Design the piece that carries a motor's magnet rotor on its shaft. It is also a link in the stack that one lock nut clamps.

z = 0 is the rear face of the front bearing's inner ring, which is 23.8 mm across; its shields must not be touched. The stack continues at z 27.5 with a shim 21 mm across. The shaft is 17.01 mm, with a 2 × 2 × 10 mm key centred at z 15 that stands 0.8 mm proud. The rotor has a 32 mm bore, is 16 mm long, weighs 60 g, and must start at z 7.5 to line up with the stator. Windings leave 46 mm clear round it, a fixed 32 mm bore surrounds the hub up to z 3, and one of 26.5 mm does from z 26.

Peak torque is 1 N m, speed 3,030 rpm. The motor may run hot. We build 500 units a year.

Two things pass through this hub: the motor's torque and the lock nut's clamping force. I turn it from 7075 bar, which is strong enough for the clamped faces and adds little inertia. The bore and rotor seat come from one chucking, so the rotor runs true.

The length is 27.5 mm, faced after parting. Both ends are 23.5 mm across, so the front one bears on the inner ring alone and the rear one clears the fixed bore by 1.5 mm. A 35 mm flange ends at z 7.5 and gives the rotor its shoulder. The seat is 31.95 mm, which leaves 0.05 mm for adhesive. At 1 N m the bond carries 62 N over about 1,600 mm², or 0.04 MPa.

A broached keyway, 2 mm wide and 1 mm deep, takes the key. The force there is 1 / 0.0085 = 118 N, about 18 MPa on the flank. Under the keyway the thin ends keep 2.25 mm of wall.

The model, in build123d:

```python
"""Rotor hub."""

from build123d import *

GLUE_PLAY = 0.05
SLIP_PLAY = 0.02
PRESS = 0.01
FRONT_BEARING = (20, 32, 7, 23.8)
REAR_BEARING = (17, 30, 7, 21.2)
FRONT_BEARING_AT = 14
REAR_BEARING_AT = 49
STACK = 15
STATOR_AT = 29
ROTOR_BORE = 32
ROTOR_W = 16
ROTOR_AT = STATOR_AT - (ROTOR_W - STACK) / 2
KEY_W = 2
KEYWAY_DEPTH = 1
SHIM_T = 0.5
HUB_NOSE_D = 23.5
HUB_FLANGE_D = 35
ROTOR_HUB_AT = FRONT_BEARING_AT + FRONT_BEARING[2]
ROTOR_HUB_L = REAR_BEARING_AT - SHIM_T - ROTOR_HUB_AT


def C(size):
    """A chamfered corner of a section."""
    return chamfer, size


def R(size):
    """A rounded corner of a section."""
    return fillet, size


REAR_JOURNAL_D = REAR_BEARING[0] + PRESS
ROTOR_Z = ROTOR_AT - ROTOR_HUB_AT
ROTOR_HUB_SECTION = (
    [(HUB_NOSE_D, 0, C(0.3)), (HUB_NOSE_D, ROTOR_Z - 1.5, R(1)), (HUB_FLANGE_D, ROTOR_Z - 1.5, C(0.3)), (HUB_FLANGE_D, ROTOR_Z, C(0.3)),
     (ROTOR_BORE - GLUE_PLAY, ROTOR_Z, R(0.4)), (ROTOR_BORE - GLUE_PLAY, ROTOR_Z + ROTOR_W, C(0.8)), (HUB_NOSE_D, ROTOR_Z + ROTOR_W, R(1)),
     (HUB_NOSE_D, ROTOR_HUB_L, C(0.3))],
    [(REAR_JOURNAL_D + SLIP_PLAY, 0, C(0.5)), (REAR_JOURNAL_D + SLIP_PLAY, ROTOR_HUB_L, C(0.3))])


def half_section(outside, inside):
    """The sketch that a round piece is revolved from."""
    corners = outside + inside[::-1]
    with BuildSketch(Plane.XZ) as sketch:
        Polygon(*[(d / 2, z) for d, z, *_ in corners[::-1]], align=None)
        for d, z, (finish, size) in (c for c in corners if len(c) > 2):
            finish(sketch.vertices().sort_by_distance((d / 2, z, 0))[0], size)
    return sketch.sketch


def keyway(bore):
    with BuildSketch() as sketch:
        Rectangle(bore / 2 + KEYWAY_DEPTH, KEY_W, align=(Align.MIN, Align.CENTER))
    return sketch.sketch


with BuildPart() as hub:
    revolve(half_section(*ROTOR_HUB_SECTION), Axis.Z)
    extrude(keyway(REAR_BEARING[0]), ROTOR_HUB_L, mode=Mode.SUBTRACT)

result = hub.part
```
